- Carries the two traction batteries of a self-driving wheelchair, low between its side rails.
- Datum: the batteries' underside, 50 mm above the floor, at the middle of the bay.
- Batteries: 13 kg each, 197 mm across the chair and 165 mm along it, centred 83 mm ahead of and behind the datum.
- Side rails: inner faces 260 mm apart, from 27 to 57 mm above the datum.
- Hold-down: four upright M6 rods, 115 mm each side of centre and in line with the battery centres.
- Load: 255 N of weight, and 62 N forward in an emergency stop at 2.4 m/s².
- Room: 10 mm below the datum; a frame tube 190 mm ahead; a plate over the left rail at 57 mm height.
- Quantity: 50 a year.

The batteries should sit as low as the floor allows, so the tray hangs between the rails instead of standing on them. It is laser-cut from 1.5 mm S235 with four sides bent up; its floor takes 1.5 mm of the 10 mm below the batteries, and the clinch nuts under it 4 mm more.

The long sides rise 49.5 mm and lie flat against the rails, overlapping them by 21 mm for welding. Their tops stay 9 mm below the plate on the left rail. The front and rear lips are 24 mm high and stop the batteries from sliding when the chair brakes; a few millimetres of play let them drop in. The corners are left open, so the four bends don't collide.

Two 160 × 126 mm openings save weight and leave a ledge of 17 mm or more under every battery edge. Four 8.7 mm holes take clinch nuts for the hold-down rods, so no loose nut has to be held from below.

The part in CadQuery (millimetres):

```python
"""Battery tray, from z = 0, its underside, which lies 1.5 below the brief's datum.
The front is toward -y, and the datum, the middle of the bay, is at x = 0, y = -230. BATTERY_Z and RAIL_Z are heights above the ground."""

import cadquery as cq

SIDES = (1, -1)
TUBE_W = 40
LIGHT_WALL = 1.5
RAIL_X = 150
RAIL_Z = 92
RAIL_IN = RAIL_X - TUBE_W / 2
BATTERY, BATTERY_YS, BATTERY_Z = (197, 165, 170), (-313, -147), 50
BATTERY_FLOOR = BATTERY_Z - LIGHT_WALL
STRAP_ROD_X = 115


def bent(plane, half, height, t):
    """The section of a channel of sheet t thick, half its outer width to each side, bent to an inside radius of t."""
    return (
        plane.moveTo(-half, height)
        .vLineTo(2 * t)
        .tangentArcPoint((2 * t, -2 * t))
        .hLineTo(half - 2 * t)
        .tangentArcPoint((2 * t, 2 * t))
        .vLineTo(height)
        .hLineTo(half - t)
        .vLineTo(2 * t)
        .tangentArcPoint((-t, -t))
        .hLineTo(-half + 2 * t)
        .tangentArcPoint((-t, t))
        .vLineTo(height)
        .close()
    )


STRAP_RODS = [(s * STRAP_ROD_X, y) for y in BATTERY_YS for s in SIDES]

t = LIGHT_WALL
mid, front, rear = t / 2, BATTERY_YS[0] - BATTERY[1] / 2 - 2 * t, BATTERY_YS[1] + BATTERY[1] / 2 + 2 * t
side, high, lip = RAIL_IN - mid, RAIL_Z + 6 - BATTERY_FLOOR, 24

sides = bent(cq.Workplane("XZ", origin=(0, rear - 3 * t, 0)), side + mid, high, t).extrude(rear - front - 6 * t)
ends = bent(
    cq.Workplane("YZ", origin=(0, (front + rear) / 2, 0)), (rear - front) / 2 + mid, lip, t
).extrude(side - 3 * t, both=True)

openings = (
    cq.Sketch()
    .push([(0, y) for y in BATTERY_YS])
    .rect(160, 126)
    .reset()
    .vertices()
    .fillet(15)
)

tray = (
    sides.union(ends)
    .cut(cq.Workplane("XY").placeSketch(openings).extrude(t))
    .cut(cq.Workplane("XY").pushPoints(STRAP_RODS).circle(8.7 / 2).extrude(t))
)

result = tray
```
